- Threaded mouth of a drone's 10 litre spray tank. The same neck serves the filler on top and the outlet below.
- Datum: the tank's outer face, a flat 64 mm across with a 42 mm hole; the wall is 3 mm of HDPE.
- Cap: 62 mm outside, M50 x 3 inside. Tight, its thread spans 3.7 to 16.2 mm from the datum, and its edge is at 3.7 mm.
- Gasket in the cap: a ring 41 to 51 mm across, squeezed on the neck's end face 19 mm from the datum.
- A strainer 24 mm across goes in through the outlet; users pour through the filler.
- Up to 0.04 bar of liquid; caps tightened by hand every flight.
- Crop chemicals, sun. It must never leak or come loose.
- 400 a year.

The joint to the tank mustn't depend on a seal or glue, and HDPE hardly takes glue. So the neck is HDPE too and can be spin-welded. A flange 60 mm across and 2 mm thick lies on the tank's flat, with a weld ring about 9 mm wide. A 41.8 mm spigot, as long as the wall is thick, centres it in the hole while it spins.

At 400 a year it is turned from rod; a mould wouldn't pay.

The M50 x 3 thread runs from 6.5 mm up to the mouth, with a small lead-in. Below it a 4.5 mm relief, 46 mm across, lets the cap run down until its gasket closes. The cap's edge then still clears the flange by 1.7 mm.

The bore is 38 mm, wide for pouring and for the strainer, and leaves the gasket an end face about 5.5 mm wide.

CAD program (FreeCAD, mm):

```python
"""Tank neck."""

import FreeCAD as App
import Part
from FreeCAD import Vector

LEAD_IN = 0.5
TANK_WALL = 3
TANK_NECK_D = 50
TANK_NECK_L = 19
TANK_RELIEF = 4.5
TANK_HOLE = 42
TANK_FLANGE = (60, 2)
TANK_NECK_BORE = 38


def half_section(points):
    """The face that is revolved about Z, from (radius, z) corners."""
    corners = [Vector(r, 0, z) for r, z in points]
    return Part.Face(Part.makePolygon(corners + corners[:1]))


NECK_R, RELIEF_R, RELIEF_Z = TANK_NECK_D / 2, TANK_NECK_D / 2 - 2, TANK_FLANGE[1] + TANK_RELIEF
TANK_NECK = [(NECK_R - LEAD_IN, TANK_NECK_L), (NECK_R, TANK_NECK_L - LEAD_IN), (NECK_R, RELIEF_Z), (RELIEF_R, RELIEF_Z), (RELIEF_R, TANK_FLANGE[1]), (TANK_FLANGE[0] / 2, TANK_FLANGE[1]),
             (TANK_FLANGE[0] / 2, 0), (TANK_HOLE / 2 - 0.1, 0), (TANK_HOLE / 2 - 0.1, -TANK_WALL), (TANK_NECK_BORE / 2, -TANK_WALL), (TANK_NECK_BORE / 2, TANK_NECK_L)]

result = half_section(TANK_NECK).revolve(Vector(0, 0, 0), Vector(0, 0, 1), 360)
Part.show(result)
```
